Both ends of the balancing cylinder on a robot arm swing on 40 mm pins and need an eye, one on the rod and one on the cylinder's cap. That makes 1,600 a year. Each eye holds a sealed roller bearing, 68 mm outside and 38 mm wide, that is greased through a groove round its middle; 75 mm from the pin's centre it screws on to an M24 × 2 thread, 24 mm long. The pull is 42 kN, or 58 kN at the cylinder's full 250 bar, and never reverses, the slot in which the rod's eye swings is 58 mm wide, and the place is dusty and gets hosed down.

One design serves both ends, since thread and bearing are the same. It is plasma cut from 50 mm S355, which leaves 4 mm on each side in the slot, and then bored, tapped and painted.

The round is 90 mm across, so 11 mm is left beside the bearing. There the full pull gives 58,000 / (2 × 11 × 50) = 53 MPa on average. Bending of the ring adds to that, but S355 leaves room.

The bearing is pressed in from one face, 0.02 mm tight, against a 6 mm shoulder with a 62 mm opening. That centres it in the thickness.

The neck is 44 mm wide round the M24 thread, which is 27 mm deep, so the 24 mm of the mating end goes fully home. An M6 hole for a grease nipple leads through the ring at mid-thickness, straight to the bearing's groove. It stands 70° off the neck, clear of the thread.

The part in OpenSCAD (millimetres):

```openscad
// Balancer eye.

$fn = 180;

LEAD_IN = 0.8;
HOUSED = 0.02;  // N7, off the bore that holds a ball or roller bearing
EYE_D = 90;
EYE_W = 50;
EYE_BEARING = [68, 38];  // outside and width of an SL04 5008 PP, 82 kN dynamic against the rod's 42 kN
EYE_THREAD_L = 24;
NIPPLE_ANGLE = -70;
EYE_NECK = 75;
ROD_THREAD = 24;
ROD_PITCH = 2;
DRILL_POINT = 0.36;  // height of the drill's point per radius
NIPPLE_D = 6;
SHOULDER_D = 62;
NECK_Y = 17;
NECK_R = 5;
eps = 0.5;

shoulder_z = (EYE_W - EYE_BEARING[1]) / 2;

module body() {
    linear_extrude(EYE_W)
        hull() {
            circle(d = EYE_D);
            for (side = [-1, 1])
                translate([EYE_NECK - NECK_R, side * NECK_Y]) circle(NECK_R);
        }
}

// Seat of the bearing, with a lead-in at its mouth
module bearing_seat() {
    r = (EYE_BEARING[0] - HOUSED) / 2;
    rotate_extrude()
        polygon([
            [0, shoulder_z], [r, shoulder_z], [r, EYE_W - LEAD_IN],
            [r + LEAD_IN, EYE_W], [r + LEAD_IN, EYE_W + eps], [0, EYE_W + eps]
        ]);
}

// Blind tapped hole, down from z = 0
module tapped_hole(d, depth, pitch) {
    r = d / 2;
    core = r - pitch / 2;
    end = -depth - 3 * pitch;
    rotate_extrude()
        polygon([
            [0, end - DRILL_POINT * core], [core, end], [core, -depth],
            [r, -depth], [r, eps], [0, eps]
        ]);
}

// Threaded way for the grease nipple, from the rim into the bearing's seat
module nipple_hole() {
    depth = (EYE_D - EYE_BEARING[0]) / 2 + 1;
    rotate([0, 0, NIPPLE_ANGLE])
        translate([EYE_D / 2 - depth, 0, EYE_W / 2])
            rotate([0, 90, 0])
                cylinder(d = NIPPLE_D, h = depth + eps);
}

difference() {
    body();
    bearing_seat();
    translate([0, 0, -eps]) cylinder(d = SHOULDER_D, h = shoulder_z + 2 * eps);
    translate([EYE_NECK, 0, EYE_W / 2])
        rotate([0, 90, 0])
            tapped_hole(ROD_THREAD, EYE_THREAD_L + 3, ROD_PITCH);
    nipple_hole();
}
```
